- Keeps a drone's quick-release propeller from turning back out of its hub. A thumb presses it to free the propeller.
- Datum: top of the motor, z up the rotor's axis.
- The hub has a slot 4.5 × 25.3 mm, corners R1.25, from z = 0 to 7. The button slides in it and must not turn. From z = 1.5 up the hub's middle is bored to 19 to 20 mm; in the floor below, a second slot 4.5 mm wide crosses the first, which leaves room for a round stem of up to 6.3 mm.
- The propeller's underside lies at z = 4.6, with a cross slot 4.5 mm wide and 1.2 mm deep across a disc of 19 to 20 mm.
- The way up through the propeller is 6.3 mm in diameter and ends at z = 14.95.
- A spring of 3.8 mm outside diameter stands on the motor and is 13 mm long when fitted. It pushes with 4.4 N.
- Reverse torque: up to 0.5 N m. Drive torque doesn't reach the button.
- It spins at up to 5,000 rpm, outdoors.
- Yearly need: 6,000.

The button spins with the rotor, so it should be light and symmetrical: aluminium 6061, milled from flat bar and anodised.

Two wings, 4.4 mm wide and 25 mm across, run in the hub's slot and rise 1.2 mm into the propeller's. A reverse torque of 0.5 N m over the 19 mm disc is 26 N on each wing, little for a wing 2.8 mm high. Radii of only 0.5 mm join the wings to the stem. Radii of 2.9 mm would overlap the four corners where the propeller's slot meets its 6.3 mm hole by 0.05 mm each, so the wings couldn't rise into the slot and the propeller wouldn't be locked. They would also overlap the corners where the two slots cross in the hub's floor, by 0.04 mm, so the button couldn't pass that floor. R0.5 leaves 0.05 mm of clearance in both places, as along the wings. A 1 mm cutter mills these radii from below, where they are only 2.8 mm deep.

At rest the wings' underside is 3 mm above the motor, so there is ample travel to clear the 1.2 mm slot. The 6 mm stem ends 3.55 mm above the hole through the propeller and is still 0.55 mm proud of it when pressed right down.

The spring stands in a 4.2 mm bore, 10 mm deep from below. That hides it and leaves a 0.9 mm wall round it.

CAD program (FreeCAD, mm):

```python
"""Lock button. z = 0 is the wings' underside, which at rest lies 3 mm above the top of the motor."""

import math

import FreeCAD as App
import Part
from FreeCAD import Vector

LUG_W = 4.4
WING_R = 12.5
LOCK_CORNER = 1.25
BAYONET_Z0 = 4.6
BAYONET_SLOT = 1.2
WING_H = 2.8
STEM_D = 6
BUTTON_TOP = 18.5
SPRING_BORE = 4.2
SPRING_L = 13

BUTTON_Z = BAYONET_Z0 + BAYONET_SLOT - WING_H


def button_outline():
    blend = 0.5  # small, to clear the corners of the propeller's slot and the hub's floor
    corner = LOCK_CORNER + 0.05
    stem_r = STEM_D / 2
    x = LUG_W / 2

    # the blend's centre, and the ends and middle of its arc between the stem and the wing's side
    centre = Vector(x + blend, math.sqrt((stem_r + blend) ** 2 - (x + blend) ** 2), 0)
    on_stem = centre * (stem_r / (stem_r + blend))
    on_wing = Vector(x, centre.y, 0)
    middle = centre + ((on_stem - centre) + (on_wing - centre)).normalize() * blend

    # the ends and middle of the wing's rounded corner
    inset = corner * (1 - math.sqrt(0.5))
    side_end = Vector(x, WING_R - corner, 0)
    corner_middle = Vector(x - inset, WING_R - inset, 0)
    tip = Vector(x - corner, WING_R, 0)

    def low(p):
        return Vector(p.x, -p.y, 0)

    # one half, counterclockwise; the other is the same, turned half a turn
    half = [
        Part.Arc(low(tip), low(corner_middle), low(side_end)).toShape(),
        Part.LineSegment(low(side_end), low(on_wing)).toShape(),
        Part.Arc(low(on_wing), low(middle), low(on_stem)).toShape(),
        Part.Arc(low(on_stem), Vector(stem_r, 0, 0), on_stem).toShape(),
        Part.Arc(on_stem, middle, on_wing).toShape(),
        Part.LineSegment(on_wing, side_end).toShape(),
        Part.Arc(side_end, corner_middle, tip).toShape(),
        Part.LineSegment(tip, Vector(-tip.x, tip.y, 0)).toShape(),
    ]
    other_half = [e.rotated(Vector(0, 0, 0), Vector(0, 0, 1), 180) for e in half]
    return Part.Face(Part.Wire(half + other_half))


wings = button_outline().extrude(Vector(0, 0, WING_H))

stem_h = BUTTON_TOP - BUTTON_Z
stem = Part.makeCylinder(STEM_D / 2, stem_h)
stem = stem.makeChamfer(0.4, [e for e in stem.Edges if e.CenterOfMass.z > stem_h - 0.01])

button = wings.fuse(stem)
button = button.cut(Part.makeCylinder(SPRING_BORE / 2, SPRING_L - BUTTON_Z))

result = button
Part.show(result)
```
